Behind a lobed window in the back panel of a dollhouse cabinet sits the reflecting surface, held flat by a card glued to its rear. Heights are from the ground. The window reaches 28.8 mm left and 28.4 mm right of the centre line, and from 107 to 150 mm up. Small decorative holes surround it and must not show any reflection. The closest one lies below the window and peaks at 108.6 mm, 1.6 mm left of centre; the window's edge comes down to 110.6 mm just beside it, 2.7 mm left. No money is available for specially cut glass, and weight high on the cabinet is unwelcome. It hangs indoors and carries no load. The yearly number is 200.

Film avoids both the cost and the weight of glass: 0.1 mm polyester, aluminised on its rear face, so the metal is covered by the plastic in front and the card behind. It comes bright and needs only cutting, which the laser does.

The window's own edge gives the visible outline. The film can therefore be a simpler shape, about 60 x 46 mm, that laps the window by at least 1 mm. That hides its cut edge from a slanting view and, at the window, allows for some error in gluing.

A plain oval or rectangle would show through the hole below the window. The lower edge therefore has a notch that rises to 109.9 mm at that point, between the hole's peak and the window.

The holes allow less error than the window does, and they set the size. An outline 0.5 mm larger all round laps the window by 1.5 mm, but clears the hole below by only 0.2 mm and the nearest ones at the upper corners by about 0.3 mm, so a slip of that size in gluing shows a bright sliver. The film is therefore kept to the smaller outline, which clears every hole by at least 0.7 mm and still laps the window by 1 mm.

CAD program (FreeCAD, mm):

```python
"""Mirror."""

import FreeCAD as App
import Part
from FreeCAD import Vector

FOIL = 0.1                              # mirror film: polyester, aluminised on its rear face


def line(a, b):
    return Part.LineSegment(Vector(*a), Vector(*b)).toShape()


def arc(a, b, c):
    return Part.Arc(Vector(*a), Vector(*b), Vector(*c)).toShape()


# laps the window by at least 1 mm and clears the piercings by at least 0.7
face = Part.Face(Part.Wire([
    line((-11, 105.3), (-4.7, 105.3)),
    line((-4.7, 105.3), (-1.6, 109.9)),
    line((-1.6, 109.9), (2, 105.3)),
    line((2, 105.3), (9, 105.3)),
    arc((9, 105.3), (23.7, 110.9), (29.7, 124)),
    line((29.7, 124), (29.7, 134)),
    arc((29.7, 134), (25.5, 145.7), (13, 151)),
    line((13, 151), (-12, 151)),
    arc((-12, 151), (-25.1, 146.3), (-30.2, 134)),
    line((-30.2, 134), (-30.2, 120)),
    arc((-30.2, 120), (-24.7, 109.6), (-11, 105.3)),
]))

result = face.extrude(Vector(0, 0, FOIL))
Part.show(result)
```
